The battery of a small warehouse vehicle, 240 across, 130 along and 140 high, weighs 6.8 kg and needs a seat on the flat steel floor plate. A strap will hold it down; the strap's legs pass the battery's ends 244 apart and its feet must be fixed beyond them on the middle line. Hard braking throws the battery along the vehicle with about 40 N. From the battery's centre, hinge pins end 152 away on both sides, and a frame tube lies 75 behind. The battery is lifted out upward for service. Production is 150 a year, indoors.

The strap's legs already hold the battery sideways, so the tray only has to stop it moving along the vehicle. A channel does that with two bends and open ends. I cut it from 2 mm galvanised sheet, which needs no coating afterwards.

The inside is 132 wide, which gives the battery 1 on each side. The walls rise 25 from the floor: enough to hold the foot of the case, and low enough to lift it out easily. A push of 40 N at a wall's top edge bends it with less than 5 MPa, as the wall is 296 long.

At 296, the tray passes the hinge pins by 4 at each end and leaves 28 beyond the battery for the strap's feet. Six 5.5 holes lie in that margin: four at the corners fix the tray, and the two on the middle line let the strap's screws through to the floor plate.

CAD program (OpenSCAD, mm):

```openscad
// Battery tray.

$fn = 96;

BOTH = [-1, 1];
CLEAR_5 = 5.5;  // clearance hole
SHEET = 2;  // thickness
BEND_R = 2;
// it passes between the hinge pins, and lies clear of the welds of the plates that hold them
TRAY_L = 296;
TRAY_W = 132;
TRAY_H = 25;
TRAY_SCREWS = [280, 90];
eps = 0.01;

// U-shaped area with rounded lower corners
module trough(width, bottom, top, r) {
    hull() {
        for (i = BOTH)
            translate([i * (width / 2 - r), bottom + r])
                circle(r);
        translate([-width / 2, top - 1])
            square([width, 1]);
    }
}

module bent_section(t = SHEET, r = BEND_R) {
    difference() {
        trough(TRAY_W + 2 * t, 0, TRAY_H, r + t);
        trough(TRAY_W, t, TRAY_H + eps, r);
    }
}

module tray() {
    difference() {
        rotate([90, 0, 90])
            linear_extrude(TRAY_L, center = true)
                bent_section();
        for (i = BOTH, j = [-1, 0, 1])
            translate([i * TRAY_SCREWS[0] / 2, j * TRAY_SCREWS[1] / 2, -eps])
                cylinder(h = SHEET + 2 * eps, d = CLEAR_5);
    }
}

tray();
```
